A hand winds this switch's shaft against springs. At 50° they take over and throw the shaft on to 90°, and a slow hand must not hold it back. This part links handle and shaft. Depths run forward from the shaft's front end.
- Shaft: 10 mm, with a 4 mm cross pin at -15.3.
- Front bush: bore 12, its flange's rear face at 5.6.
- Handle: a 7 mm square peg, from 24 to 33, with a rib 2.2 mm wide beside it, 5.35 mm from the axis. It may fit one way only.
- The hand gives up to 9 N m (100 N at 90 mm). Blocks in the case, 13 to 16 mm to each side of the axis, their tops 3 mm below it, and from -7 forward, must stop it at 90° to each side of off.
- At off, a hasp pulled out for padlocking blocks it from below: a finger 2 mm thick, its tip 10 mm from the axis, at -4 to 5.5. Under a padlock with a 3 mm shackle, the hasp's spring draws the finger back to -11 to -1.5. Pushed in, the finger ends at -6.5.
- A ring spring, 16.4 inside, centres it through a 4 mm pin at -9.5.
- 1,000 a year.

The shaft must run 40° ahead of the hand, from 50° to 90°. The rear end therefore has claws that leave the cross pin 22.5° to each side of its middle: 45° in all, so the throw ends before the pin meets the far side. Back to off the throw is 50° long, so a hand that stands still stops the shaft 5° short until it moves on; the contacts have parted by then, at 36°.

The part is turned from C45, then milled and broached, and zinc-plated. The 7.1 mm square leaves only about 1 mm at its corners in the 12 mm neck, which has to pass 9 N m; that asks for steel. A 3 mm flute beside the square takes the handle's rib and so admits it one way only.

A flange, 25 mm across and 8 mm thick, does two jobs. Its lug reaches 15.6 mm from the axis and meets the case's blocks with 9 N m / 14.3 mm = 630 N. Opposite, a 3 mm notch takes the hasp's finger over 6 mm of depth, and still over 4.5 mm when a 3 mm shackle lets it back. The free finger stays 0.5 mm behind the flange.

The 16 mm hub fits inside the ring spring, and its bore runs 18 mm over the shaft's end, which keeps the two in line.

The model, in FreeCAD:

```python
"""Handle socket. From its flange at z = 0: a lug for the end stops, a notch for the hasp, a square for the handle. Its claws take the shaft along, and let it fly ahead.

z = 0 is the flange's rear face, 6 mm behind the shaft's front end; y is up at off.
Sizes named _W or _WS are depths from the cabinet's back wall, where the shaft ends at 176.
"""

import math
import FreeCAD as App
import Part
from FreeCAD import Vector

SOCKET_PLAY = 22.5
SHAFT_D = 10
SHAFT_WS = (18, 176)
PIN_D = 4
RUNNING = 0.04
BREAK = 0.3
PIN_SEAT = PIN_D - 0.02
END_PLAY = 0.1
STOP_W, STOP_D, STOP_T, STOP_LUG, STOP_REACH, THRUST_D, THRUST_W = 170, 25, 8, 6, 15.6, 17, 181.5
SOCKET_D, SOCKET_TOP_W, HANDLE_SQUARE = 12, 208, 7
SOCKET_HUB, SOCKET_NOTCH, SOCKET_SQUARE, SOCKET_PILOT = (16, 12), (3, 10.3), (HANDLE_SQUARE + 0.1, 9), (7.3, 11)  # across and deep; for the notch, across and from the axis to the centre of its round end
SOCKET_CLAW, SOCKET_BORE_L = 5, SHAFT_WS[1] + END_PLAY - STOP_W + SOCKET_HUB[1]
CENTRING_PIN_WS = (160.7, 166.5)
SOCKET_FLUTE, SOCKET_POINTER = (3, 4.7, 9), (2, 4.7, 2)  # wide, the root from the axis, long


def bow_tie(half, reach):
    """The room that a cross pin along x takes as it turns so many degrees to each side."""
    waist = PIN_D / 2 / math.cos(math.radians(half))
    mouth = waist + reach * math.tan(math.radians(half))
    points = [(reach, -mouth), (reach, mouth), (0, waist), (-reach, mouth), (-reach, -mouth), (0, -waist)]
    return Part.Face(Part.makePolygon([Vector(x, y, 0) for x, y in points + points[:1]]))


def stop_flange():
    disc = Part.makeCylinder(STOP_D / 2, STOP_T)
    lug = Part.makeBox(STOP_LUG, STOP_REACH, STOP_T, Vector(-STOP_LUG / 2, 0, 0))
    flange = disc.fuse(lug).removeSplitter()
    # the upright edges where the lug leaves the disc
    corners = [e for e in flange.Edges
               if abs(e.CenterOfMass.z - STOP_T / 2) < 1e-4
               and abs(abs(e.CenterOfMass.x) - STOP_LUG / 2) < 1e-4
               and 0 < e.CenterOfMass.y < STOP_REACH - 1]
    return flange.makeFillet(1.5, corners)


(notch, root), (square, deep), (across, long) = SOCKET_NOTCH, SOCKET_SQUARE, SOCKET_HUB
top = SOCKET_TOP_W - STOP_W

left, right = Vector(-notch / 2, -root, 0), Vector(notch / 2, -root, 0)
notch_end = Part.Arc(left, Vector(0, -root + notch / 2, 0), right).toShape()
notch_sides = Part.makePolygon([right, Vector(notch / 2, -2 * root, 0), Vector(-notch / 2, -2 * root, 0), left])
slot = Part.Face(Part.Wire([notch_end] + notch_sides.Edges))
p = stop_flange().cut(slot.extrude(Vector(0, 0, STOP_T)))

p = p.multiFuse([
    Part.makeCylinder(across / 2, long, Vector(0, 0, -long)),
    Part.makeCylinder(THRUST_D / 2, THRUST_W - STOP_W),
    Part.makeCylinder((SOCKET_D - RUNNING) / 2, top),
]).removeSplitter()
ends = [e for e in p.Edges if min(abs(e.CenterOfMass.z + long), abs(e.CenterOfMass.z - top)) < 1e-4]
p = p.makeChamfer(BREAK, ends)

p = p.cut(Part.makeCylinder(SHAFT_D / 2, SOCKET_BORE_L, Vector(0, 0, -long)))
claws = bow_tie(SOCKET_PLAY, across).extrude(Vector(0, 0, SOCKET_CLAW))
claws.Placement = App.Placement(Vector(0, 0, -long), App.Rotation(Vector(0, 0, 1), 90))
p = p.cut(claws)

p = p.cut(Part.makeCylinder(SOCKET_PILOT[0] / 2, SOCKET_PILOT[1], Vector(0, 0, top - SOCKET_PILOT[1])))
p = p.cut(Part.makeBox(square, square, deep, Vector(-square / 2, -square / 2, top - deep)))
for s, (flute, flute_root, flute_l) in ((1, SOCKET_FLUTE), (-1, SOCKET_POINTER)):  # the second is a pointer: left at off, up or down at the end stops
    p = p.cut(Part.makeCylinder(flute / 2, flute_l, Vector(s * (flute_root + flute / 2), 0, top - flute_l)))

p = p.cut(Part.makeCylinder(PIN_SEAT / 2, across, Vector(0, 0, CENTRING_PIN_WS[1] - STOP_W), Vector(0, 1, 0)))

result = p.removeSplitter()
Part.show(result)
```
